This is the wall of an open bin at the bow of an underwater vehicle, in which the deck crew keeps at least 4 litres of loose samples, up to 8 kg of stones. It stands upright round a bottom disc 233.6 mm across and 4 mm thick, flush with the disc's underside and joined to it for good, on a flat plate; a post 32 mm thick stands 245 mm from the bin's axis. It is knocked by stones and rubbed by gloved hands, works in sea water down to 1,000 m, and 12 are needed a year.

Twelve a year don't pay for a spinning or drawing tool, so I turn the wall from thick 6061-T6 tube. It is anodised together with the disc, after welding: the film would foul the weld, and the heat would spoil the film. The bore is 234 mm, which leaves 0.2 mm all round the disc for the weld.

At 118 mm high the bin holds π × 117² × 114 mm³ = 4.9 litres above the disc, over the 4 asked. The wall is 4 mm, the same as the disc, so both edges heat evenly in welding.

The top 10 mm swells to 250 mm outside. This rim stiffens the open end against knocks and gives the hands something to hold. A short slope leads from wall to rim, and the mouth is bevelled inside and out so that it doesn't cut gloves. The rim ends 104 mm short of the post.

The model, in CadQuery:

```python
"""Sample pot."""

import cadquery as cq

pot_d = 250
pot_h = 118
pot_wall = 4

pot_section = [(pot_d / 2 - 8, 0), (pot_d / 2 - 8 + pot_wall, 0), (pot_d / 2 - 8 + pot_wall, pot_h - 10), (pot_d / 2, pot_h - 6), (pot_d / 2, pot_h - 1), (pot_d / 2 - 1, pot_h),
               (pot_d / 2 - 6, pot_h), (pot_d / 2 - 8, pot_h - 2)]

result = cq.Workplane("XZ").polyline(pot_section).close().revolve(360, (0, 0, 0), (0, 1, 0))
```
